- Job: hold the foot of a removable plastic back spring on a hip belt, and anchor the elastic of both legs.
- Datum: the belt's lower edge (height 0) and outer face (level 0).
- Foot: tip at height 33, 43 mm wide, widening 8° a side; wall from level 6.5 to 10.5, ribs behind it to level 3, none within 13 mm of the centre. A moulding stub up to 0.5 mm proud sits mid-tip.
- The foot's sprung tongue has two hooks, 2.4 mm high, 8.6 to 11.2 mm from the centre. Their catching faces start at height 58.3 and lean back 20°. A thumb frees them by pressing in the tongue, which is 3.5 mm thick there and ends at height 40.
- Below, 38 mm elastic, 1.5 mm thick, folds over at a slant.
- 30 mm webbing, 1 mm thick, runs behind it and holds it to the belt at both sides.
- Loads: elastic 245 N down, foot 165 N up, thumb 60 N.
- Room: 80 mm wide, 20 mm deep, up to height 80.
- 5,000 a year.

Acetal slides well against the foot and is strong enough for slim bars. The pocket and windows suit injection moulding, with a mould parted mid-frame and one slide for the pocket.

The pocket follows the foot's 8° taper with 0.3 mm of play at each edge, and flares at the mouth. A recess 0.8 mm deep in its floor clears the stub. The bridge above the thumb window is bevelled 20° to match the hooks, and leaves them about 1.6 mm to spring out. A land behind the tongue stops the thumb.

The elastic's bar is 4.5 mm thick but 10.5 mm deep along the pull: 245 × (54/4 − 38/8) / 63.9 = 34 MPa. Its slot is 54 mm wide because the elastic lies at a slant. Side slots of 33.5 mm take the webbing.

The weak spot is the corner of the low window, estimated to give from 305 N, only 1.24 times the pull.

CAD program (build123d, mm):

```python
"""Socket. It lies on its back: heights run along y, and levels along z."""

import math
from build123d import *

PLAY = 0.1  # between the foot's tip and the pocket's floor
SPINE_LEVEL, SPINE_WALL, DRAFT = 6.5, 4, 1
FOOT_TIP = 33
FOOT_HALF = 21.5
FOOT_TAPER = 8
RIB_DEPTH = 3.5
CLAW_TIP = 40
CLAW_HOOK = 20
SOCKET_TOP, SOCKET_BACK, SOCKET_FRONT, SOCKET_WALL = 72, 1.1, 13.6, 3
FOOT_PLAY, FOOT_GAP, SLIDE_DRAFT, MOUTH_LEAD = 0.3, 0.15, 0.5, (2, 0.7)  # play a side, at the foot's edges and faces
SOCKET_WINDOW, SOCKET_PEEP = (41, 60), (33.5, 36)
SOCKET_RELIEF = 13  # half the room behind the claw's tip
STOP_SPAN, STOP_HALF, STOP_FACE = (55, 67), 7, 4.2  # a land takes the thumb, and bars a foot that comes the wrong way round
SOCKET_FLOOR, SOCKET_APRON, SOCKET_WEB = 2.2, 25, 1.5
GATE_ROOM = (9, SPINE_WALL, 0.8)  # a pocket in the floor takes the stub of the spine's gate, so that the foot seats beside it
SOCKET_FOOT, SOCKET_BAR_H, SOCKET_SLOT = 8, 16.5, 54  # for 38 elastic, folded over the bar at a slant
SOCKET_BAR, SOCKET_BAR_DEPTH = 4.5, 10.5  # the bar is deeper along the pull
EAR_SLOT, EAR_BAR, EAR_BAR_H, EAR_FROM, EAR_TO = 3, 3.6, 7, 35, 68.5  # for 30 webbing


def tan(angle):
    return math.tan(math.radians(angle))


def frame(origin, ahead, out):
    """A place with its y ahead and its z out."""
    return Plane(origin, x_dir=Vector(ahead).cross(Vector(out)), z_dir=out).location


def left(place):
    """The same place on the wearer's other side."""
    p = Plane(place)
    return frame(*((-v.X, v.Y, v.Z) for v in (p.origin, p.y_dir, p.z_dir)))


def other_side(half):
    return [(-x, y) for x, y in reversed(half)]


def both_sides(half):
    return [*half, *other_side(half)]


SPINE_FACE = SPINE_LEVEL + SPINE_WALL
SOCKET_MID = (SOCKET_BACK + SOCKET_FRONT) / 2


def foot_side(h, more=0):
    """Half the width of the spine's foot at height h, and more. The socket's pocket follows the same line."""
    return FOOT_HALF + (h - FOOT_TIP) * tan(FOOT_TAPER) + more


EAR_H, EAR_REACH = (EAR_FROM + EAR_TO) / 2, FOOT_PLAY + SOCKET_WALL + EAR_SLOT + EAR_BAR
EAR = Pos(foot_side(EAR_H, EAR_REACH - EAR_BAR / 2), EAR_H) * Rot(0, 0, -FOOT_TAPER)


def socket_pocket(top=SOCKET_TOP + 1):
    """The room for the spine's foot with its ribs and its gate: drafted, flared at the mouth, and parted at the back by the land."""
    length, flare = MOUTH_LEAD
    with BuildPart() as pocket:
        for h, more in ((FOOT_TIP - PLAY, 0), (SOCKET_TOP - length, 0), (SOCKET_TOP, flare), (top, flare)):
            with BuildSketch(Plane.XZ.offset(-h)), Locations((0, SPINE_FACE - (SPINE_WALL + RIB_DEPTH) / 2)):
                Rectangle(2 * foot_side(h, FOOT_PLAY + more), SPINE_WALL + RIB_DEPTH + 2 * (FOOT_GAP + more + (h - FOOT_TIP) * tan(SLIDE_DRAFT)))
        loft(ruled=True)
        with BuildSketch(Plane.XZ.offset(-STOP_SPAN[1])), Locations((0, STOP_FACE)):
            Rectangle(2 * STOP_HALF, STOP_FACE, align=(Align.CENTER, Align.MAX))
        extrude(amount=STOP_SPAN[1] - FOOT_TIP + 1, taper=-SLIDE_DRAFT, mode=Mode.SUBTRACT)
        with BuildSketch(Plane.XZ.offset(PLAY - FOOT_TIP)), Locations((0, SPINE_FACE - SPINE_WALL / 2 - FOOT_GAP)):
            RectangleRounded(*GATE_ROOM[:2], 1)
        extrude(amount=GATE_ROOM[2], taper=DRAFT)
    return pocket.part


floor, (sill, lip) = FOOT_TIP - SOCKET_FLOOR, SOCKET_WINDOW
cheek = ((SOCKET_SLOT / 2 + SOCKET_WALL, SOCKET_FOOT), (foot_side(floor, EAR_REACH), floor))
with BuildPart() as socket:
    with BuildSketch(Plane.XY.offset(SOCKET_MID)) as body:
        Polygon(*both_sides([*cheek, (foot_side(SOCKET_TOP, EAR_REACH), SOCKET_TOP)]), align=None)
        fillet(body.vertices().group_by(Axis.Y)[-1], SOCKET_WALL)
        fillet(body.vertices().group_by(Axis.Y)[0], SOCKET_WALL / 2)
        Polygon(*both_sides([(x - SOCKET_WALL, h) for x, h in cheek]), align=None, mode=Mode.SUBTRACT)
        with Locations(*(place * Pos(-side * (EAR_BAR + EAR_SLOT) / 2, 0) for side, place in ((1, EAR), (-1, left(EAR))))):
            RectangleRounded(EAR_SLOT, EAR_TO - EAR_FROM, 1, mode=Mode.SUBTRACT)
    extrude(amount=(SOCKET_FRONT - SOCKET_BACK) / 2, both=True, taper=DRAFT)
    with BuildSketch(Plane.XY.offset(SOCKET_BACK + EAR_BAR_H)), Locations(EAR, left(EAR)):  # the side bars lie low
        Rectangle(EAR_BAR + 2, EAR_TO - EAR_FROM - 1)
    extrude(amount=SOCKET_FRONT, taper=-DRAFT, mode=Mode.SUBTRACT)
    with BuildSketch(Plane.YZ), Locations((SOCKET_BAR_H - (SOCKET_BAR_DEPTH - SOCKET_BAR) / 2, SOCKET_MID)):
        SlotOverall(SOCKET_BAR_DEPTH, SOCKET_BAR)
    extrude(amount=(SOCKET_SLOT + SOCKET_WALL) / 2, both=True)
    with BuildSketch(Plane.XY.offset(SOCKET_MID)), Locations((0, (SOCKET_APRON + floor + 1) / 2)):
        Rectangle(SOCKET_SLOT + 2 * SOCKET_WALL, floor + 1 - SOCKET_APRON)
    extrude(amount=SOCKET_WEB, taper=DRAFT)
    add(socket_pocket(), mode=Mode.SUBTRACT)
    with BuildSketch(Plane.XY.offset(SOCKET_MID)) as windows:
        for span, margin in ((SOCKET_WINDOW, 1), (SOCKET_PEEP, 4)):
            Polygon(*both_sides([(foot_side(h, -margin), h) for h in span]), align=None)
        fillet(windows.vertices(), 1.2)
    extrude(amount=SOCKET_FRONT, taper=-DRAFT, mode=Mode.SUBTRACT)
    with BuildSketch(Plane.YZ):  # the bridge's edge is bevelled to the hooks
        Polygon((sill + 1, SPINE_FACE), (lip - 0.1, SPINE_FACE), (lip - 0.1 + SOCKET_FRONT * tan(CLAW_HOOK), SPINE_FACE + SOCKET_FRONT), align=None)
    extrude(amount=SOCKET_RELIEF, both=True, mode=Mode.SUBTRACT)
    with BuildSketch(Plane.XY.offset(SOCKET_MID)):  # room behind the claw's tip
        Polygon(*both_sides([(SOCKET_RELIEF, CLAW_TIP - 2), (SOCKET_RELIEF, STOP_SPAN[0])]), align=None)
    extrude(amount=-SOCKET_FRONT, taper=-DRAFT, mode=Mode.SUBTRACT)

result = socket.part
```
